The hub of a toy quadcopter's propeller ends in a bare spigot. A small cap covers it, so that fingers meet a smooth end. Heights are from the hub's top face.

- Hub: 6 mm across, flush with the cap.
- Spigot: 4.18 mm across for the first 1.2 mm, then narrowing to 4.05 mm, ending at 2.2 mm.
- Pushed on and pulled off by hand, without glue or a screw.
- It must stay on at 6,500 rpm and in knocks, and run true.
- No sharp edges.
- 400,000 a year.

The cap has to stretch over the spigot and grip for years, so it is moulded in PP. The 4.1 mm bore is 0.08 mm smaller than the spigot's wide part, a stretch of about 2 per cent. Only that part grips. Above it the bore has 0.05 mm of play, which guides the cap on straight. A small chamfer at the mouth starts it.

The force to push it on is estimated at 30 N and varies a good deal within the moulding limits, so the grip is still to be tested.

The skirt is 6 mm across and 0.95 mm thick. Above it the outside curves in to a small flat tip at 4.8 mm. The inside follows as a dome, so the top stays about 1 mm thick and doesn't sink in the mould. The cap is round all over, so it adds no imbalance whichever way it is turned.

CAD program (FreeCAD, mm):

```python
"""Propeller cap."""

import math

import FreeCAD as App
import Part
from FreeCAD import Vector

HUB_D = 6
SPIGOT = (4.05, 2.2)
CAP_H = 4.8
CAP_BORE = 4.1

r, bore = HUB_D / 2, CAP_BORE / 2


def dome_arc(start, end, radius):
    """Minor arc in the XZ plane, bulging away from the axis."""
    chord = end - start
    sagitta = radius - math.sqrt(radius**2 - (chord.Length / 2) ** 2)
    out = Vector(abs(chord.z), 0, abs(chord.x)).normalize()
    return Part.Arc(start, (start + end) * 0.5 + out * sagitta, end).toShape()


roof = [Vector(0, 0, CAP_H), Vector(0, 0, CAP_H - 1), Vector(0.6, 0, CAP_H - 1)]
wall = [
    Vector(bore, 0, SPIGOT[1] + 0.1),
    Vector(bore, 0, 0.25),
    Vector(bore + 0.2, 0, 0),
    Vector(r, 0, 0),
    Vector(r - 0.05, 0, SPIGOT[1]),
]
tip = Vector(0.7, 0, CAP_H)

edges = Part.makePolygon(roof).Edges
edges.append(dome_arc(roof[-1], wall[0], 1.6))
edges += Part.makePolygon(wall).Edges
edges.append(dome_arc(wall[-1], tip, 2.7))
edges.append(Part.LineSegment(tip, roof[0]).toShape())

profile = Part.Face(Part.Wire(edges))
cap = profile.revolve(Vector(0, 0, 0), Vector(0, 0, 1), 360)

result = cap
Part.show(result)
```
